Two of these go on one door latch, one at each end of a 12 mm stainless spindle; six a year. The outer one is turned by hand. The inner one is also the tongue that holds the door. Distances are from the spindle's axis. The tongue sweeps onto a plastic striker that lies 30 to 52 mm out and climbs 5.5 mm along a ramp to draw the door shut, which takes about 2.4 N m. It ends under a bridge 19 mm above the striker's top, between a wall and a lock bolt that stand 19 mm apart. A proximity switch looks down from 17.5 mm above that top and sees metal within 3 mm. A passenger may lean on the door with 0.5 kN. Use one design for both ends.

One bar with two equal ends serves as handle and as tongue, whichever end of the spindle it sits on. The switch needs metal. At six a year I mill it from 6061-T6 flat bar and anodise it.

It is 100 mm long, so each tip reaches 50 mm and overlaps the striker by 20 mm. It is 18 mm wide, to fit the 19 mm between wall and bolt. At 16 mm thick it leaves 1.5 mm to the switch and 3 mm to the bridge.

Both faces have 4.5 mm chamfers, which let the tongue start up the ramp and feel better in the hand. Turning it takes about 2.4 N m / 45 mm = 53 N.

The hub is 28 mm across, with a 12.1 mm bore and a 4 mm cross hole for a spring pin. With 0.5 kN at 41 mm, the section at the bore sees about 46 MPa.

The model, in build123d:

```python
"""Latch handle."""

from build123d import *

HANDLE_L, HANDLE_HUB, HANDLE_TIP, HANDLE_T, HANDLE_EDGE, HANDLE_BORE, CROSS_PIN = 100, 28, 18, 16, 4.5, 12.1, 4


def through(d, length, rotation=(0, 0, 0)):
    Cylinder(d / 2, length, rotation=rotation, mode=Mode.SUBTRACT)


ALONG_Y = (90, 0, 0)


def handle_outline():
    with BuildSketch() as shape:
        Circle(HANDLE_HUB / 2)
        SlotOverall(HANDLE_L, HANDLE_TIP)
        fillet(shape.vertices().filter_by_position(Axis.X, -HANDLE_HUB / 2 + 1, HANDLE_HUB / 2 - 1), 10)
    return shape.sketch


with BuildPart() as handle:
    extrude(handle_outline(), HANDLE_T)
    chamfer(handle.faces().filter_by(Axis.Z).edges(), HANDLE_EDGE)
    through(HANDLE_BORE, 3 * HANDLE_T)
    with Locations((0, 0, HANDLE_T / 2)):
        through(CROSS_PIN, 2 * HANDLE_HUB, ALONG_Y)

result = handle.part
```
